- Makes the three dials of a small padlock click at each digit, ten to a turn, in both directions.
- Datum: the dials' common axis. The dials are 14 mm in diameter, at 6.6 mm pitch, with 90° V grooves 1.5 mm wide at the rim. Their running play lets them move about 0.3 mm away from the spring.
- The spring stands in a chamber beside them, 7.2 mm from front to back. The back wall is 9.5 mm from the axis. Between the dials, lips at 9.0 mm keep the spring from moving toward them.
- Opposite each dial the opening is 3.5 mm high.
- The resting groove lies 18° toward the front from the line square to the back wall.
- Effort at the rim: 1 to 4 N, greased.
- Life: 5,000 openings, each with several turns of every dial; damp, -20 to 60 °C.
- 500,000 locks a year.

Only 2.5 mm separates the back wall from the rims. A straight finger from the chamber's wall to the groove would be 5.8 mm long, and 0.9 mm of movement would stress 0.2 mm strip to 1.5 x 190,000 x 0.2 x 0.9 / 5.8² = 1,525 MPa. That is too much even for hard stainless.

So each arm is folded into a hairpin with a developed length of 9.4 mm. The strip is hard 301, 0.2 mm thick, which resists damp. Inside bend radii are 0.8 mm, four thicknesses, as hard strip needs.

One plate, 16.2 mm long, carries all three arms, so a single blank replaces three detents. The lips and the back wall trap it with 0.3 mm of play.

Each arm is 3 mm wide and ends in a nose of 1 mm radius, which rests on both flanks of the V. The dial presses it back 0.85 mm, 0.3 of which is taken up by the dial's running play. The force, about 1.3 N, is an estimate to be tested.

CAD program (FreeCAD, mm):

```python
"""Detent spring. Drawn free: the dial presses each nose back by 0.85, less 0.3 of running play, which leaves 1.3 N on the flanks of a groove.

The plate's face at z = 0 lies on the chamber's back wall, and z runs toward the dials. x runs toward the lock's back, and y up from its foot. The dials' axis is parallel to y, at x = 0, z = 9.5.
"""

from math import copysign, cos, radians, sin
import FreeCAD as App
import Part
from FreeCAD import Vector

PLAY = 0.2
DIAL_PITCH = 6.6
DIAL_Z = [9 + i * DIAL_PITCH for i in range(3)]
STRIP, STRIP_R, ARM_W, PLATE_W, PLATE_R = 0.2, 0.8, 3, 5.2, 0.4
CHAMBER_DEPTH = 3.6
ARM_ROOT = CHAMBER_DEPTH - PLAY / 2 - STRIP_R - STRIP
ARM = ((90, 0.3), (90, 2.65), (-70, 0.55), (104, 0.3))  # hairpin, knee and nose: each bend, and the straight after it


def arm_side(offset):
    """The bends (start, middle, end) and the tip of a line at this offset to the left of the arm's centre line"""
    x, z, heading = ARM_ROOT, STRIP / 2, 0
    bends = []
    for angle, run in ARM:
        turn = copysign(STRIP_R + STRIP / 2, angle)
        cx, cz = x - turn * sin(heading), z + turn * cos(heading)
        r = turn - offset
        headings = [heading + radians(angle) * t for t in (0, 0.5, 1)]
        bends.append([Vector(cx + r * sin(a), -ARM_W / 2, cz - r * cos(a)) for a in headings])
        heading = headings[-1]
        x = cx + turn * sin(heading) + run * cos(heading)
        z = cz - turn * cos(heading) + run * sin(heading)
    return bends, Vector(x - offset * sin(heading), -ARM_W / 2, z + offset * cos(heading))


# A plate with an arm for each dial; y runs up the lock
plate_length = 2 * DIAL_PITCH + ARM_W
plate = Part.makeBox(
    PLATE_W, plate_length, STRIP, Vector(PLAY - CHAMBER_DEPTH, DIAL_Z[1] - plate_length / 2, 0)
)
roots = [Part.makeBox(ARM_ROOT, ARM_W, STRIP, Vector(0, z - ARM_W / 2, 0)) for z in DIAL_Z]
spring = plate.multiFuse(roots).removeSplitter()
corners = [
    e for e in spring.Edges
    if e.BoundBox.ZLength > STRIP / 2 and e.CenterOfMass.x < ARM_ROOT - 0.01
]
spring = spring.makeFillet(PLATE_R, corners)

right_bends, right_tip = arm_side(-STRIP / 2)
left_bends, left_tip = arm_side(STRIP / 2)

first = Vector(0, -ARM_W / 2, 0)
last = Vector(0, -ARM_W / 2, STRIP)
edges = []
point = first
for start, middle, end in right_bends:
    edges += [Part.LineSegment(point, start).toShape(), Part.Arc(start, middle, end).toShape()]
    point = end
edges += [Part.LineSegment(point, right_tip).toShape(), Part.LineSegment(right_tip, left_tip).toShape()]
point = left_tip
for start, middle, end in reversed(left_bends):
    edges += [Part.LineSegment(point, end).toShape(), Part.Arc(end, middle, start).toShape()]
    point = start
edges += [Part.LineSegment(point, last).toShape(), Part.LineSegment(last, first).toShape()]
arm = Part.Face(Part.Wire(edges)).extrude(Vector(0, ARM_W, 0))

spring = spring.multiFuse([arm.translated(Vector(0, z, 0)) for z in DIAL_Z]).removeSplitter()

result = spring
Part.show(result)
```
